A worn arm-support frame stands on the hip belt through a steel foot, and this part is the bearing for it on the left side.

Take the foot's axis as z, with z = 0 under its 12 mm collar. With the swivel at 0, x is the frame's sideways axis, pointing outward, and y points to the back. The foot is 8 mm across and reaches down to z = -38. It has a groove, 5.2 mm across, from -30 to -33.4. Below the groove, the side toward the wearer (-x) is cut to a flat 2.6 mm from the axis.

In use the frame swivels from -22 to +40 degrees and must not lift out. Turned half round, it must come out by hand, for washing the belt. The load is 60 N downward.

The part sits in a cloth pocket of 15 mm bore, from z = -3 to -41. The pocket's two wings leave on a tangent, on the wearer's side, and are sewn together. They run inward and back, at 57 degrees to the frame's sideways axis. No grease; -20 to +40 °C; 1,000 a year.

Steel turning dry in a washable belt suits acetal, which slides well and takes up little water. At 1,000 a year it is injection moulded, in a two-plate mould that opens along the foot's axis.

The collar rests on the top face. Its ring, from 8.7 to 12 mm across, carries 60 N at about 1.1 MPa. A 17 mm flange sits on the pocket's upper edge, so the load goes into the cloth and the socket can't sink through.

Inside, a key 3 mm high stands in the foot's groove, with 0.2 mm of play above and below. It overlaps the foot by 1.25 mm, so the frame can swivel but not lift. After half a turn the foot's flat faces the key and passes it. The bore tapers from both ends toward the key, so two core pins can form it.

A fin, 1.4 mm thick and 22 mm high, leaves the barrel on a tangent. Its outer 12 mm lies between the pocket's wings, which stop the socket from turning with the foot. The fin must also keep the socket down: a needle can't be relied on to pierce 1.4 mm of acetal, and the fin's top is level with the pocket's edge, so no seam can cross above it. With a plain fin, a lifted frame could draw the whole socket out of the pocket. The fin therefore has two 4 mm holes, 18 mm out along it from the foot's axis, at z = -9 and z = -19. They are drilled after moulding, and the wings are tacked together through them.

The part in FreeCAD (millimetres):

```python
"""Left belt socket."""

import FreeCAD as App
import Part
from FreeCAD import Vector
from math import radians, tan

DRAFT = 1
SLIDE = 0.15  # play on each side of what slides in a moulding


def rect(x0, x1, y0, y1, z):
    return Part.makePolygon([Vector(x0, y0, z), Vector(x1, y0, z), Vector(x1, y1, z), Vector(x0, y1, z), Vector(x0, y0, z)])


def peg(x, y, d, z0, z1, draft=DRAFT):
    """A round boss or core pin, d across at z0 and drawn in toward z1; with no draft, a plain cylinder."""
    at, way, high = Vector(x, y, z0), Vector(0, 0, z1 - z0), abs(z1 - z0)
    if draft:
        return Part.makeCone(d / 2, d / 2 - high * tan(radians(draft)), high, at, way)
    return Part.makeCylinder(d / 2, high, at, way)


FRAME_YAW = 22
SOCKET_D, SOCKET_LONG, SOCKET_FLANGE_D, SOCKET_FLANGE = 15, 45, 17, 3
FOOT_D = 8
KEY_TOP, KEY_HIGH, KEY_FLAT = -30, 3.4, 2.6  # the foot's groove, and the flat that passes the socket's key after half a turn
FIN, FIN_LONG, FIN_HIGH = 1.4, 24, 22  # the socket's sewing fin
TACK_D, TACK_OUT, TACK_Z = 4, 18, (-9, -19)  # the fin's holes, through which the pocket's wings are tacked together


def make_left_belt_socket():
    """Its fin is sewn in between the two wings of the belt's pocket."""
    origin, up, yaw = Vector(0, 0, 0), Vector(0, 0, 1), -BELT_CORNER - FRAME_YAW

    body = peg(0, 0, SOCKET_D + 0.35, -SOCKET_FLANGE, -SOCKET_LONG, 0.5)
    flange = peg(0, 0, SOCKET_FLANGE_D, -SOCKET_FLANGE, 0)
    by = FIN_HIGH * tan(radians(0.5))
    y0, y1 = -SOCKET_D / 2, FIN - SOCKET_D / 2
    fin = Part.makeLoft([
        rect(-FIN_LONG, 0, y0, y1, -SOCKET_FLANGE),
        rect(-FIN_LONG + by, -by, y0 + by, y1 - by, -SOCKET_FLANGE - FIN_HIGH),
    ], True, True).rotated(origin, up, yaw)
    socket = body.fuse(flange).removeSplitter().fuse(fin).removeSplitter()

    socket = socket.cut(peg(0, 0, FOOT_D + 0.7, 0, KEY_TOP - 0.2, 0.5))
    socket = socket.cut(peg(0, 0, FOOT_D + 0.6, -SOCKET_LONG, KEY_TOP - KEY_HIGH + 0.2, 0.5))
    passage = Part.makeBox(FOOT_D + KEY_FLAT + SLIDE, 2 * FOOT_D, SOCKET_LONG, Vector(-FOOT_D, -FOOT_D, -SOCKET_LONG))
    socket = socket.cut(peg(0, 0, FOOT_D + 0.2, 0, -SOCKET_LONG, 0).common(passage))  # leaves the key
    for z in TACK_Z:  # drilled after moulding
        hole = Part.makeCylinder(TACK_D / 2, SOCKET_D, Vector(-TACK_OUT, -SOCKET_D, z), Vector(0, 1, 0))
        socket = socket.cut(hole.rotated(origin, up, yaw))
    return socket.removeSplitter()


BELT_CORNER = 35

result = make_left_belt_socket()
Part.show(result)
```
